- The part that makes a toy quadcopter look like a pterosaur: beak, eyes and a long crest that sweeps back.
- Datum: floor under the middle of the rotors; y aft, z up, mm.
- It fits on a foam neck that ends at y -92. The neck is a rounded oval, 12 wide from z 20.9 to 32 at its end, and 15 wide from z 20.4 to 33.2 at y -76.
- Behind the neck the back climbs to about z 41 at y -32; the crest must pass over it.
- Limits from the box: nothing ahead of y -180 or above z 70.
- It sits far ahead of the rotors, so its weight loads the front pair.
- It is the first thing to hit a wall or, in a 1 m fall, the floor.
- 100,000 a year.

It has to take the first knock and weigh little, so it is EPP bead foam, fused by steam. Beak and crest spread along one plane, so I part the mould on that middle plane and draw it sideways; the overhang of the crest is then no undercut.

The skull is 121 mm from beak to crest tip and tilts up by 17°. That puts the crest's top at about z 60, and its tip passes some 14 mm over the back.

The rear socket copies the neck, which gives glue a long seat and sets the head straight. From there a tapering hollow runs 38 mm further forward, to y -130. It takes weight out where it hurts the balance most and stays out of sight. One slide forms both.

Eyes, nostrils, brows and crest rings are shallow and rounded, so the beads fill them.

CAD program (CadQuery, mm):

```python
"""Head."""

import math
import cadquery as cq

SEAM = 22
NECK_SEAM = 25.5
TRUNK_ROWS = [  # along y, from the tenon of the neck, which reaches 14 into the head, to the tail
    (-92, -6, 6, 20.9, 32, NECK_SEAM, 2.2, 2.2),
    (-76, -7.5, 7.5, 20.4, 33.2, NECK_SEAM, 2.2, 2.2),
    (-66, -9, 9, 19, 34.2, 24, 2.1, 2.1),
    (-56, -14, 14, 16.8, 36.5, SEAM, 1.8, 2),
    (-46, -21.5, 21.5, 15.3, 39, SEAM, 1.7, 2),
    (-32, -25, 25, 15, 39.5, SEAM, 1.6, 2),
    (-15, -23.5, 23.5, 15, 37.5, SEAM, 1.6, 2),
    (0, -18, 18, 15.5, 34, SEAM, 1.6, 2),
    (11, -10, 10, 16.5, 30.5, SEAM, 1.8, 2),
    (18, -5, 5, 18.8, 28, SEAM, 1.9, 2),
    (24, -2, 2, 20, 26.5, SEAM, 2, 2),
]
BEAK_TIP, HEAD_TILT = (0, -153.5, 22), 17
SKULL_ROWS = [
    (0, -2.2, 2.2, -2, 2.2, 0, 2, 2),
    (12, -3.7, 3.7, -5.5, 0.3, -3, 2, 2.4),
    (26, -5.5, 5.5, -9.5, -1.8, -6.5, 1.9, 2.6),
    (42, -7.5, 7.5, -14, -1.4, -10, 1.8, 2.6),
    (56, -9, 9, -17, -0.2, -11.5, 1.7, 2.6),
    (68, -9.6, 9.6, -19.5, 3.8, -11.5, 1.7, 2.4),
    (77, -9.2, 9.2, -18, 6.8, -9, 1.7, 2.2),
    (84, -7.4, 7.4, -11, 7, -3.5, 1.8, 2),
    (91, -5.4, 5.4, -4.5, 7, 0.5, 2, 2),
    (104, -4, 4, -2, 6.5, 2, 2, 2),
    (121, -2.5, 2.5, -2.3, 3, 0.3, 2, 2),
]
JAW_ROWS = [  # along y
    (-151, -1.7, 1.7, 19.4, 22, 20.6), (-140, -3.9, 3.9, 17.8, 22, 19.8, 2.2, 2.2), (-125, -6.1, 6.1, 17.2, 22.5, 19.7, 2.3, 2.3),
    (-108, -8.4, 8.4, 17.1, 24, 20.2, 2.3, 2.3), (-86, -10.4, 10.4, 17, 29.5, 22.7, 2.3, 2.3), (-76.5, -10.6, 10.6, 17.5, 32, 24, 2.3, 2.3),
]
EYE_AT, EYE_D, ORBIT_D, ORBIT_DEEP = (61.5, -5.8), 3.8, 7, 1.3  # along and across the skull's axis
NOSTRIL_AT, NOSTRIL_L, NOSTRIL_W, NOSTRIL_DEEP = (49.5, -7.3), 12, 4.6, 1
BROW_FROM, BROW_TO, BROW_W, BROW_H = (36, -4.2), (84, 1.5), 2.8, 0.8
CREST_RINGS, CREST_RING_L, CREST_RING_H = range(93, 114, 5), 3.6, 0.35
CROWN_RIBS, CROWN_REACH, CROWN_RIB_W, CROWN_RIB_H = range(60, 85, 4), 3.6, 2.2, 0.4  # across the crown, between the brows
HEAD_CORE_ROWS = [  # along y: the head is cored on from the socket of the neck
    (-130, -1.1, 1.1, 21.8, 24.4, 23), (-122, -2.4, 2.4, 21.6, 26.4, 23.5), (-110, -4.2, 4.2, 21.4, 30, 24.5), (-100, -5.1, 5.1, 21.3, 31.2, 25.2), (-90, -5.6, 5.6, 21.2, 31.7, NECK_SEAM),
]
ALONG_Y = cq.Location(cq.Plane(origin=(0, 0, 0), xDir=(0, 1, 0), normal=(0, 0, 1)))


def blend(rows, station):
    """The row at any station, on curves through the given rows that never overshoot them."""
    rates = [[(v - u) / (b[0] - a[0]) for u, v in zip(a, b)] for a, b in zip(rows, rows[1:])]
    slopes = [rates[0], *([2 * p * q / (p + q) if p * q > 0 else 0 for p, q in zip(a, b)] for a, b in zip(rates, rates[1:])), rates[-1]]
    k = max(i for i, r in enumerate(rows[:-1]) if i == 0 or r[0] <= station)
    h = rows[k + 1][0] - rows[k][0]
    t = (station - rows[k][0]) / h
    return [(1 + 2 * t) * (1 - t) ** 2 * a + t * (1 - t) ** 2 * h * p + t * t * (3 - 2 * t) * b + t * t * (t - 1) * h * q
            for a, b, p, q in zip(rows[k], rows[k + 1], slopes[k], slopes[k + 1])]


def filled(rows):
    """Rows with their defaults: widest at the seam, elliptic above and below."""
    return [(*row, *(SEAM, 2, 2)[len(row) - 5:]) for row in rows]


def bulge(across, fullness):
    """Height of a unit section at a place across it: fullness 2 is an ellipse, more is squarer."""
    return (1 - min(abs(across), 1) ** fullness) ** (1 / fullness)


def round_trip(points):
    """Places across a unit section, once round it, each with its side: 1 above the widest line, -1 below."""
    turns = [(k + 1) * math.tau / points for k in range(points)]
    return [(math.sin(t), -math.copysign(1, math.cos(t))) for t in turns]


def outline(points):
    """The face inside a smooth closed curve through the points."""
    n, ring = len(points), [cq.Vector(p) for p in points] * 3
    way = lambda k: (ring[k + 1] - ring[k - 1]) * (2 / 3) - (ring[k + 2] - ring[k - 2]) * (1 / 12)
    return cq.Face.makeFromWires(cq.Wire.assembleEdges([
        cq.Edge.makeSpline(ring[k:k + n // 2 + 1], tangents=[way(k), way(k + n // 2)], parameters=list(range(n // 2 + 1)), scale=False)
        for k in (n, n + n // 2)]))


def stations(first, last, domes, count):
    """Where a loft's sections stand, closer toward domed ends, each with its share of the full size."""
    start, stop = first + domes[0] / 25, last - domes[1] / 25
    for k in range(count + 1):
        t = k / count
        s = start + (stop - start) * (0.85 * math.sin(math.pi * t / 2) ** 2 + 0.15 * t if any(domes) else t)
        inside = min([1, *(gap / depth for gap, depth in zip((s - first, last - s), domes) if depth)])
        yield s, bulge(1 - inside, 2)


def form(rows, at=cq.Location(), domes=(0, 0), count=12, points=12):
    """A smooth solid lofted through rows along the x of a location; domes: how deep its two ends are rounded."""
    rows, sections = filled(rows), []
    for station, size in stations(rows[0][0], rows[-1][0], domes, count):
        x, y0, y1, z0, z1, mid, above, below = blend(rows, station)
        rise = lambda across, side: (z1 - mid) * bulge(across, above) if side > 0 else (z0 - mid) * bulge(across, below)
        section = outline([(x, (y0 + y1 + size * a * (y1 - y0)) / 2, mid + size * rise(a, side)) for a, side in round_trip(points)])
        sections.append(section.moved(at))
    return cq.Solid.makeLoft([s.outerWire() for s in sections])


def top_of(rows, station, across):
    """Height of the upper skin of a form."""
    _, y0, y1, _, z1, mid, above, _ = blend(filled(rows), station)
    return mid + (z1 - mid) * bulge((2 * across - y0 - y1) / (y1 - y0), above)


def skull_side(along, up):
    """Half the skull's width at a place of its profile."""
    _, _, half, z0, z1, mid, above, below = blend(SKULL_ROWS, along)
    return half * (bulge((up - mid) / (z1 - mid), above) if up > mid else bulge((up - mid) / (z0 - mid), below))


def ridge(skin, start, end, width, high, at=cq.Location()):
    """A rounded welt that rises out of a skin, given as its height over the plane, and sinks back into it."""
    length, rows = math.dist(start, end), []
    for k, share in enumerate((-0.8, 0.6, 1, 1, 1, 0.6, -0.8)):
        top = skin(*(a + (b - a) * k / 6 for a, b in zip(start, end))) + high * share
        rows.append((length * k / 6, -width / 2, width / 2, top - 0.7 * width, top, top - 0.35 * width))
    angle = math.degrees(math.atan2(end[1] - start[1], end[0] - start[0]))
    return form(rows, at * cq.Location((*start, 0), (0, 0, angle)), count=6)


def lentil(length, width, high):
    """A rounded lump about the origin."""
    rows = [(x, -width / 2, width / 2, -high / 2, high / 2, 0) for x in (-length / 2, length / 2)]
    return form(rows, domes=(length / 2, length / 2), count=8, points=8)


def pair(*shapes):
    return [*shapes, *(shape.mirror("YZ") for shape in shapes)]


def trunk():
    return form(TRUNK_ROWS, ALONG_Y, (0, 2.5), 30, 20)


def head_outside():
    axis = cq.Location(BEAK_TIP, (HEAD_TILT, 0, 0)) * cq.Location((0, 0, 0), (0, 0, 90))
    cheek = axis * cq.Location((0, 0, 0), (90, 0, 0))  # the profile, seen from the left
    sunk = lambda at, depth: cheek * cq.Location((*at, skull_side(*at) + depth))
    rings = []
    for along in CREST_RINGS:
        _, y0, y1, z0, z1, mid, *_ = blend(SKULL_ROWS, along)
        rows = [(along + k * CREST_RING_L / 2, y0 - grow, y1 + grow, z0 + 1, z1 + grow, mid) for k, grow in ((-1, -0.7), (0, CREST_RING_H), (1, -0.7))]
        rings.append(form(rows, axis, count=4))
    crown = [ridge(lambda *at: top_of(SKULL_ROWS, *at), (along, -CROWN_REACH), (along, CROWN_REACH), CROWN_RIB_W, CROWN_RIB_H, axis) for along in CROWN_RIBS]
    hollows = pair(
        lentil(ORBIT_D + 1, ORBIT_D, 3 * ORBIT_DEEP).moved(sunk(EYE_AT, ORBIT_DEEP / 2)),
        lentil(NOSTRIL_L, NOSTRIL_W, 3 * NOSTRIL_DEEP).moved(sunk(NOSTRIL_AT, NOSTRIL_DEEP / 2) * cq.Location((0, 0, 0), (0, -6, 0))),
    )
    eyes_and_brows = pair(
        lentil(EYE_D + 0.5, EYE_D, EYE_D).moved(sunk(EYE_AT, -ORBIT_DEEP)),
        ridge(skull_side, BROW_FROM, BROW_TO, BROW_W, BROW_H, cheek),
    )
    return (
        cq.Workplane(obj=form(SKULL_ROWS, axis, (2.5, 3), 36, 20))
        .union(cq.Workplane(obj=form(JAW_ROWS, ALONG_Y, (2, 7), 26, 16)))
        .cut(cq.Workplane().newObject(hollows))
        .union(cq.Workplane().newObject([*eyes_and_brows, *rings]))
        .union(cq.Workplane().newObject(crown))
    )


def head_core():
    return form(HEAD_CORE_ROWS, ALONG_Y, (3, 0), 16)


head = (
    head_outside()
    .cut(cq.Workplane(obj=trunk()))  # socket for the tenon of the neck
    .cut(cq.Workplane(obj=head_core()))
)

result = head
```
